In a robot's left wrist two drives cross, one for pitch and one for roll, and this piece holds them together. From a zero on the pitch axis, with x outward, y backward and z up, the pitch drive's flange seats at x = 20 mm facing outward, and the roll drive's axis lies at z = -67 mm with its flange at y = -18 mm facing forward; each has a 50 mm body 47.5 mm long behind its flange, a 35.96 mm nose 6 mm long, and four M3 screws on a 44 mm circle at 45° whose heads bear 2.5 mm from the flange. The forearm moves past at x = 27 mm and the hand at y = -25 mm, each drive peaks at 20 N m, and a cable clip screws on with an M3 at x = -26, y = -6, z = -33.5 mm. We make 100 robots a year, each with one of these.

Two flanges at right angles, with their drives one above the other, suggest two plates joined by a web. The bodies leave 17 mm between them, from z = -25 to -42 mm. A web 7 mm thick in the middle keeps 5 mm clear of each.

Both plates are 6 mm thick, as long as the drives' noses, and so stay 1 mm short of the moving forearm and hand. The roll drive's peak bends the pitch drive's plate at its root: 20,000 N mm / (48 x 6² / 6) = 69 MPa, easy for 7075.

The piece is milled from one block, so no joint can slip between the two axes. Each plate has a 36 mm bore that centres its drive and four counterbores 3.5 mm deep that hide the screw heads. The web runs in to x = -26 mm, where its end takes the clip's thread.

The model, in build123d:

```python
"""Wrist block left."""

import math
from dataclasses import dataclass, replace
from functools import cache
from build123d import *

def both(half):
    """The corners of a symmetric outline, from those of its one half."""
    return [*half, *((-c[0], *c[1:]) for c in reversed(half) if c[0])]


WRIST = 67
METRIC = {2.5: (0.45, 2.9, 4.5, 5.2, 2), 3: (0.5, 3.4, 5.5, 6.2, 2.5), 4: (0.7, 4.5, 7, 7.8, 3), 5: (0.8, 5.5, 8.5, 9.5, 4), 6: (1, 6.6, 10, 11, 5)}
BEARINGS = {6801: (12, 21, 5), 6804: (20, 32, 7), 6805: (25, 37, 7), 6901: (12, 24, 6), 5903: (17, 30, 18)}


@dataclass(frozen=True)
class Series:
    """What the drives of one length share. Levels are depths under the flange's seat."""
    name: str
    electrics: str
    plate: float
    flange: float
    gear: float
    stack: float
    end_turns: tuple
    web: float
    bearing: int
    hub: float
    tube: float
    cable_bore: float
    spigot: float
    board: float
    board_circle: tuple
    board_screw: tuple
    case_screw: tuple
    headroom: float
    notch: float
    latches: tuple
    plug: tuple
    latch: tuple
    code_disc: float
    code_track: float
    ring_high: float
    head_at: float
    cap_wall: float
    socket_peg: tuple
    leads: tuple
    lead_holes: tuple
    lead_way: float

    face = property(lambda s: s.plate + 1)
    iron = property(lambda s: s.gear + END_GAP + s.end_turns[0])
    bulkhead = property(lambda s: s.iron + s.stack + s.end_turns[1] + END_GAP)
    back = property(lambda s: round(s.bulkhead + s.web, 1))
    boss = property(lambda s: s.back - 1 - BEARINGS[s.bearing][2])
    posts = property(lambda s: s.back + 3.5)
    lid = property(lambda s: s.posts + BOARD + s.headroom)
    length = property(lambda s: s.lid + s.cap_wall)
    shaft = property(lambda s: BEARINGS[s.bearing][0])
    code_face = property(lambda s: s.posts - RISER[2] - HEAD_CHIP - READING_GAP)
    socket_y = property(lambda s: sum(s.socket_peg[1:]) / len(s.socket_peg[1:]))
    boot_front = property(lambda s: s.socket_peg[0] + s.plug[2] + BOOT_SKIN)


@dataclass(frozen=True)
class Drive:
    """One diameter of drive. Torques are at the output, in N m, after a loss of 12 to 16% in the gears; the driver limits the peak to what the flanges hold.
    amps: the motor's current at its rated torque."""
    series: Series
    outside: float
    stator: float
    air_gap: float
    nose: float
    output: float
    output_circle: float
    output_screw: tuple
    case_count: int
    cap_edge: float
    ratio: int
    rated: float
    peak: float
    speed: float
    amps: float


BOARD = 1.6
RISER, HEAD_CHIP, READING_GAP = (6.8, 5.6, 0.8), 0.9, 0.4  # the board that lifts an iC-MU, a DFN16 5 x 5, to its working gap over the code disc
BOOT_SKIN = 1
END_GAP = 0.3
SMALL = Series("small", "small", plate=6, flange=3, gear=13, stack=10, end_turns=(2.4, 4.5), web=1.5, bearing=6801, hub=17, tube=8.5, cable_bore=6.5, spigot=12,
               board=46, board_circle=(3, 39, 60), board_screw=(2.5, 12), case_screw=(3, 12), headroom=8.9, notch=24, latches=(13, (-10, 10)),
               plug=(6.9, 7.4, 12.6), latch=(4, 10.6),  # Micro-Fit 2 x 2
               code_disc=30, code_track=11.25, ring_high=1.5, head_at=180, cap_wall=1.5, socket_peg=(14.7, 5.7), leads=(17.2, 120), lead_holes=(2, 0.9), lead_way=6)
D50 = Drive(SMALL, 50, stator=38, air_gap=24, nose=36, output=30, output_circle=22, output_screw=(4, 3, 5), case_count=4, cap_edge=0.8,
            ratio=59, rated=9.5, peak=20, speed=240, amps=1.2)
WRIST_SEAT_X = 20
WRIST_SEAT_Y = -18
WRIST_RING = 54
PLANES = {"x": Plane.YZ, "y": Plane.XZ, "z": Plane.XY}
X, Y, Z = Vector(1, 0, 0), Vector(0, 1, 0), Vector(0, 0, 1)
BELOW = (Align.CENTER, Align.CENTER, Align.MAX)


def sin(angle):
    return math.sin(math.radians(angle))


def cos(angle):
    return math.cos(math.radians(angle))


def polar(radius, angle, about=(0, 0)):
    return about[0] + radius * cos(angle), about[1] + radius * sin(angle)


def circle_of(count, diameter, start=0, about=(0, 0)):
    return [polar(diameter / 2, start + 360 * k / count, about) for k in range(count)]


def frame(origin, z, x=None):
    return Location(Plane(origin=origin, x_dir=x or (Y if abs(z.X) > 0.9 else X), z_dir=z))


def outline(corners):
    """A closed sketch through corners (u, v) or (u, v, radius). Radii that would run into each other share the side between them."""
    points, turns, count = [Vector(c[0], c[1]) for c in corners], [], len(corners)

    def wanted(k):
        before, here, after = (points[j % count] for j in (k - 1, k, k + 1))
        return sum(corners[k % count][2:]) / math.tan(math.radians((before - here).get_angle(after - here)) / 2)

    for k, corner in enumerate(corners):
        here = points[k]
        if len(corner) < 3:
            turns.append((here,))
            continue
        back, on = (points[k - 1] - here).normalized(), (points[(k + 1) % len(points)] - here).normalized()
        half = math.acos(back.dot(on)) / 2
        reach = wanted(k) * min(1, *((math.dist(corner[:2], corners[j % count][:2]) - 0.05) / (wanted(k) + wanted(j)) for j in (k - 1, k + 1)))
        turns.append((here + back * reach, here + (back + on).normalized() * reach * math.tan(half) * (1 / math.sin(half) - 1), here + on * reach))
    with BuildSketch(mode=Mode.PRIVATE) as sketch:
        with BuildLine():
            for k, turn in enumerate(turns):
                Line(turns[k - 1][-1], turn[0])
                if len(turn) == 3:
                    ThreePointArc(*turn)
        make_face()
    return sketch.sketch


def box(u0, u1, v0, v1, radius=0):
    return outline([(u, v, radius) if radius else (u, v) for u, v in ((u0, v0), (u1, v0), (u1, v1), (u0, v1))])


def pad(axis, a, b, sketch, mode=Mode.ADD):
    """Extrudes a sketch from a to b along an axis. Its u, v are y, z across x; x, z across y; x, y across z."""
    plane = PLANES[axis].offset(-max(a, b) if axis == "y" else min(a, b))
    return extrude(plane * sketch, amount=abs(b - a), dir=plane.z_dir, mode=mode)


def holes(places, diameter, top, bottom):
    with Locations(*(place * Pos(0, 0, top) for place in places)):
        Cylinder(diameter / 2, top - bottom, align=BELOW, mode=Mode.SUBTRACT)


@dataclass(frozen=True)
class Screws:
    """A set of like screws: where their heads bear, thread, length, and the grip up to the tapped piece."""
    places: tuple
    d: float
    length: float
    grip: float
    kind: str = "Screw"

    def at(self, place):
        return replace(self, places=tuple(place * p for p in self.places))

    def clear(self, sunk=0):
        _, hole, _, counterbore, _ = METRIC[round(self.d) if self.kind == "Tapping screw" else self.d]
        holes(self.places, hole, 0, -self.grip)
        if sunk:
            holes(self.places, counterbore, sunk, 0)

    def tap(self, through=0):
        if self.kind == "Tapping screw":
            return holes(self.places, 0.8 * self.d, -self.grip, -self.length - 1)
        pitch = METRIC[self.d][0]
        end = self.grip + through if through else self.length + 2 * pitch
        holes(self.places, self.d, -self.grip, -end)
        if not through:
            holes(self.places, self.d - pitch, -end, -end - 2 * pitch)


def screws(way, level, points, d, length, grip, kind="Screw"):
    """Screws whose heads look toward way and bear at level along that axis."""
    k = [abs(c) for c in way].index(1)
    return Screws(tuple(frame((*p[:k], level, *p[k:]), way) for p in points), d, length, grip, kind)


def case_screws(drive, place=Location()):
    s = drive.series
    level = s.plate - s.case_screw[0] - 0.5
    points = circle_of(drive.case_count, (drive.outside + drive.stator) / 2, 180 / drive.case_count)
    return screws(Z, level, points, *s.case_screw, level + s.flange).at(place)


def case_seat(drive, place):
    """The pilot bore and counterbored holes in the link that carries a drive."""
    holes([place], drive.nose, drive.series.plate, 0)
    case_screws(drive, place).clear(sunk=drive.series.case_screw[0] + 0.5)


CLIP_SCREW = screws(Z, 2, [(0, 0)], 3, 6, 2)
WRIST_PITCH_DRIVE = frame((WRIST_SEAT_X, 0, 0), X, Y)
WRIST_ROLL_OUTPUT = frame((0, WRIST_SEAT_Y, 0), -Y, -X)
WRIST_ROLL_DRIVE = Pos(0, 0, -WRIST) * WRIST_ROLL_OUTPUT
WRIST_CLIP = frame((-WRIST_SEAT_X - SMALL.plate, -6, -33.5), -X, -Z)


@cache
def make_wrist_block_left():
    x, y, web = WRIST_SEAT_X + SMALL.plate, WRIST_SEAT_Y - SMALL.plate, (-37, -30)
    with BuildPart() as part:
        pad("x", WRIST_SEAT_X, x, outline(both([(-y, web[1]), (-y, WRIST_RING / 2, 17)])))
        pad("z", *web, box(-x, x, y, -y))
        pad("y", y, WRIST_SEAT_Y, outline(both([(x, -WRIST - WRIST_RING / 2, 22), (x, web[0])])))
        case_seat(D50, WRIST_PITCH_DRIVE)
        case_seat(D50, WRIST_ROLL_DRIVE)
        CLIP_SCREW.at(WRIST_CLIP).tap()
    return part.part


result = make_wrist_block_left()
```
